This block holds the tubes of a 96-well PCR plate and takes them from 4 to 99 °C. Empty, it must heat at 3 °C/s and cool at 1.5 °C/s, so its heat capacity counts.

The tubes stand 8 x 12 at 9 mm pitch, with 17 degree cones of 0.2 ml. From the centre of the underside, x along the 8:

- Six Peltier modules, 34 mm square, press on the underside at x = ±18.7, y = 0 and ±37.4.
- Eight M3 screws pull the block down with 490 N each, at x = ±41.5, y = ±16 and ±48.
- Six thermistors, 4 x 1.5 x 1.2 mm, sit at x = ±18.7, y = -40.5, 4.5 and 40.5, unloaded, with leads out sideways.
- A 3 x 7 mm thermal fuse is glued underneath at (37.7, -28).
- A sponge frame, 76.8 x 112.8 mm outside and 70.4 x 106.4 inside, seals on a ledge at z = 3.

Expect dew and dilute bleach. Quantity: 1,000 yearly.

Heating rate decides the shape. Filled solid between its wells, the block would be about 120 cm³ of aluminium. Cut down to 96 columns it is about 78 cm³, or 190 J/K, and 3 °C/s takes 570 W.

It is milled from 6061-T6 plate, which conducts well, and nickel plated against dew and bleach. The columns are 7.2 mm thick, joined by webs 1.8 mm wide. Corners of 1.5 mm radius let a 3 mm cutter reach down between them. Holes 5 mm wide take more metal out of the flange, down to 1.5 mm from the base.

The wells follow the tubes' 17 degree cone from a 5.6 mm mouth, with a small lead-in.

The 3 mm flange carries the seal. Eight ears put the screws outside the modules, whose gaps are only 3.4 mm.

Thermistor grooves are 1.5 mm deep, so a 1.2 mm sensor stays 0.3 mm off the clamped face. They run under rows of wells, 1 mm clear of the 5 mm holes.

The model, in build123d:

```python
"""Well block. 96 columns, tied by webs, on a flange with ears for the clamp screws; grooves underneath take the thermistors."""

from collections import namedtuple
from math import radians, tan
from build123d import *

RIGHT, LEFT = -1, 1
SIDES = (RIGHT, LEFT)
PITCH = {3: 0.5, 4: 0.7, 5: 0.8, 6: 1}
CLEAR = {3: 3.4, 4: 4.5}
WELLS = (8, 12)
WELL_PITCH = 9
COLUMN_D = 7.2
WEB_R = 1.5
MOUTH_D, CONE, WELL_DEPTH, TIP_D, TIP_POINT, LEAD_IN = 5.6, 17, 10, 3, 0.9, 0.5  # takes the cone of a 0.2 ml PCR tube
BLOCK_H = 17.5
FLANGE = (79, 115)
FLANGE_T = 3
HOLLOW = (5, 1.5)
CLAMP_X, CLAMP_EAR = 41.5, 4
CLAMPS = [(k * CLAMP_X, y) for k in SIDES for y in (-48, -16, 16, 48)]  # 490 N each: 0.57 MPa on the modules
SENSOR_ROWS = (-40.5, 4.5, 40.5)
GROOVE_X, GROOVE_W, GROOVE_DEPTH = 15, 2, 1.5  # thermistors and their glue stay clear of the clamped face
Bore = namedtuple("Bore", "at way d depth tap sink ream", defaults=(False, 0, False))
UP = (0, 0, 1)
DOWN = (0, 0, -1)


def sunk(at, way, size, depth):
    """Clearance hole with the seat of an ISO 10642 head."""
    return Bore(at, way, CLEAR[size], depth, sink=2.24 * size)


BLOCK_HOLES = [sunk((*p, FLANGE_T), DOWN, 3, FLANGE_T + 1) for p in CLAMPS]
CUT, BASE = Mode.SUBTRACT, (Align.CENTER, Align.CENTER, Align.MIN)


def both(half, middle=0):
    return middle - half, middle + half


def rect(u, v, r=0, mode=Mode.ADD):
    """A rectangle between limits, in the current sketch."""
    with Locations((sum(u) / 2, sum(v) / 2)):
        size = abs(u[1] - u[0]), abs(v[1] - v[0])
        RectangleRounded(*size, r, mode=mode) if r else Rectangle(*size, mode=mode)


def round_off(r, *corners):
    fillet([vertices().sort_by_distance((*c, 0))[0] for c in corners], r)


def slab(x, y, z, r=0, mode=Mode.ADD, draft=0):
    """A box between limits, with rounded upright corners; it narrows from z[0] to z[1] by the draft."""
    with BuildSketch(Plane.XY.offset(z[0])) as plan:
        rect(x, y, r)
    extrude(plan.sketch, z[1] - z[0], taper=draft, mode=mode)


def rod(d, length, at=(0, 0, 0), way=UP, mode=Mode.ADD, draft=0):
    with Locations(Plane(at, z_dir=way)):
        Cone(d / 2, d / 2 - length * tan(radians(draft)), length, align=BASE, mode=mode) if draft else Cylinder(d / 2, length, align=BASE, mode=mode)


def drill(holes):
    for h in holes:
        rod(h.d, h.depth, h.at, h.way, CUT)
        if h.tap:
            rod(h.d - PITCH[h.d], h.depth + 1.6 * PITCH[h.d], h.at, h.way, CUT)
        if h.sink:
            rod(h.sink, (h.sink - h.d) / 2, h.at, h.way, CUT, draft=45)


nx, ny = WELLS
reach = (COLUMN_D / 2 + WEB_R) ** 2 - (WELL_PITCH / 2) ** 2
waist, slope = reach**0.5, tan(radians(CONE / 2))
with BuildPart() as p:
    with BuildSketch():
        RectangleRounded(*FLANGE[:2], 3)
        with Locations([(0, y) for x, y in CLAMPS if x > 0]):
            SlotCenterToCenter(2 * CLAMP_X, 2 * CLAMP_EAR)
        round_off(1.6, *[(x * FLANGE[0] / 2 / CLAMP_X, y + s * CLAMP_EAR) for x, y in CLAMPS for s in SIDES])
    extrude(amount=FLANGE_T)
    with Locations((0, 0, HOLLOW[1])), GridLocations(WELL_PITCH, WELL_PITCH, nx - 1, ny - 1):
        Cylinder(HOLLOW[0] / 2, FLANGE_T, align=BASE, mode=CUT)
    drill(BLOCK_HOLES)
    with BuildSketch() as web:
        Rectangle(WELL_PITCH * WEB_R / (COLUMN_D / 2 + WEB_R), waist * COLUMN_D / (COLUMN_D / 2 + WEB_R))
        with GridLocations(0, 2 * waist, 1, 2):
            Circle(WEB_R, mode=CUT)
    with BuildSketch(Plane.XY.offset(FLANGE_T)) as columns:
        with GridLocations(WELL_PITCH, WELL_PITCH, nx, ny):
            Circle(COLUMN_D / 2)
        with GridLocations(WELL_PITCH, WELL_PITCH, nx - 1, ny):
            add(web.sketch)
        with GridLocations(WELL_PITCH, WELL_PITCH, nx, ny - 1):
            add(web.sketch, rotation=90)
    extrude(columns.sketch, BLOCK_H - FLANGE_T)
    with BuildSketch(Plane.XZ) as well:
        Polygon((0, 0), (0, -WELL_DEPTH - TIP_POINT), (TIP_D / 2, -WELL_DEPTH), (TIP_D / 2, (TIP_D - MOUTH_D) / 2 / slope),
                (MOUTH_D / 2 - LEAD_IN * slope, -LEAD_IN), (MOUTH_D / 2 + LEAD_IN * (1 - slope), 0), align=None)
    cone = revolve(well.sketch, Axis.Z, mode=Mode.PRIVATE)
    with Locations((0, 0, BLOCK_H)), GridLocations(WELL_PITCH, WELL_PITCH, nx, ny):
        add(cone, mode=CUT)
    for k in SIDES:
        for y in SENSOR_ROWS:
            slab((k * GROOVE_X, k * FLANGE[0]), both(GROOVE_W / 2, y), (0, GROOVE_DEPTH), 0.95, CUT)

result = p.part
```
